Close the aft end of an underwater motor pod on a model outboard, and carry the propeller shaft through it. One a year.

Datum: the pod's aft face, on the shaft axis. Outside, the pod is 14 mm high and 12 mm wide. Its opening is a 10.8 mm circle with flats 8.8 mm apart and corners rounded to 2.5 mm. The motor's face is 10 mm in, with a 4 mm boss 0.5 mm long pointing aft; the motor must be kept from sliding out.

The 1.5 mm shaft needs a lip seal (4 mm outside, 1.2 mm thick) toward the water, then a bush (4.06 mm outside, 4.1 mm long), then free room for a 3.4 mm coupling. Seal, bush and boss must be in line. An 8 x 1.5 mm O-ring seals the opening. A 1.6 mm screw, 5 mm long, enters from port 2.5 mm in and 2.5 mm below the axis, through a hole in the pod that slants down by 10 degrees on its way in. Depth is about 35 mm of fresh water. Seal and bush must be replaceable.

Alignment comes first, so seal, bush and motor boss all sit in one 4 mm bore, milled in a single set-up. The coupling turns in the same bore with 0.3 mm round it. The bore stops 0.8 mm short of the outer face; a 2.3 mm hole there lets the shaft out, and a punch through it drives seal and bush back out.

The body is printed solid in PETG, standing on its flange. Printed faces would leak past an O-ring, so the groove is milled too. It is 2 mm wide, and its floor lies 1.15 mm from the pod's wall, which squeezes the 1.5 mm cord by 23 per cent and leaves 1.25 mm to the bore at the flats.

The plug is 9.9 mm long and ends 0.1 mm from the motor, which it holds in place. The flange is 1.5 mm thick and follows the pod's outline. The screw sits behind the O-ring, on the wet side, so its hole needs no seal. Its 1.2 mm pilot slants down by 10 degrees, away from the bore.

The model, in build123d:

```python
"""Tail cap. Plugs the pod on an O-ring and is held by one screw. One bore takes lip seal, bush and the motor's boss, and keeps them in line.
x runs forward along the shaft's axis, y to port, z up. The pod's aft face, the datum, is at x = -19."""

from build123d import *

LEAD_IN = 0.4
CAP_PILOT = 1.2
POD_W = 12
POD_H = 14
POD_TAIL = -19
CAP_T, CAP_WALL = 1.5, 0.8
MOTOR_X = -9
MOTOR_D = 10
MOTOR_FLAT = 8
MOTOR_BOSS = 4
END_PLAY = 0.1  # of the motor in the pod, and of the shaft toward the motor
SEAT_GROWTH, SEAT_CORNER, SEAT_PLAY = 0.4, 2.5, 0.1  # the tail cap's seat, so much wider than the motor all round
GLAND_DEPTH = 1.15
GLAND_W = 2
GLAND_X = -13.4
TAIL_SCREW_X, TAIL_SCREW_Z, TAIL_SCREW_L, TAIL_SCREW_SUNK = -16.5, -2.5, 5, 0.3  # from port, on the O-ring's wet side
TAIL_SCREW_SLANT = 10  # its point dips away from the bush's dry bore
SEAL_L = 1.2
TAIL_HOLE = 2.3
SEAL_X = POD_TAIL - CAP_T + CAP_WALL + SEAL_L


def across(x):
    """The plane square to the shaft at x, with y and z as its axes."""
    return Plane.YZ.offset(x)


def pod_outline(x, size=1):
    with BuildSketch(across(x)) as outline:
        Circle(POD_H / 2 * size)
        Rectangle(POD_W * size, 2 * POD_H, mode=Mode.INTERSECT)
    return outline.sketch


def seat_outline(x, inset=0):
    """The tail cap's seat, or a line so far inside it: the motor's outline, with corners that an O-ring follows."""
    with BuildSketch(across(x)) as outline:
        Circle(MOTOR_D / 2 + SEAT_GROWTH - inset)
        Rectangle(MOTOR_FLAT + 2 * (SEAT_GROWTH - inset), 2 * MOTOR_D, mode=Mode.INTERSECT)
        fillet([v for v in outline.vertices() if abs(v.X) > 1], SEAT_CORNER - inset)
    return outline.sketch


TAIL_SCREW = Location((TAIL_SCREW_X, POD_W / 2 - TAIL_SCREW_SUNK, TAIL_SCREW_Z), (TAIL_SCREW_SLANT - 90, 0, 0))

flange, plug = pod_outline(POD_TAIL), seat_outline(POD_TAIL, SEAT_PLAY)
band, core = seat_outline(GLAND_X), seat_outline(GLAND_X, GLAND_DEPTH)
with BuildPart() as part:
    extrude(flange, -CAP_T)
    chamfer(part.faces().sort_by(Axis.X)[0].edges(), LEAD_IN)
    extrude(plug, MOTOR_X - END_PLAY - POD_TAIL)
    chamfer(part.faces().sort_by(Axis.X)[-1].edges(), LEAD_IN)
    extrude(band, GLAND_W, mode=Mode.SUBTRACT)
    extrude(core, GLAND_W)
    with Locations(across(MOTOR_X)):
        CounterBoreHole(TAIL_HOLE / 2, MOTOR_BOSS / 2, MOTOR_X - SEAL_X + SEAL_L)
    with Locations(TAIL_SCREW):
        Hole(CAP_PILOT / 2, TAIL_SCREW_L + LEAD_IN)

result = part.part
```
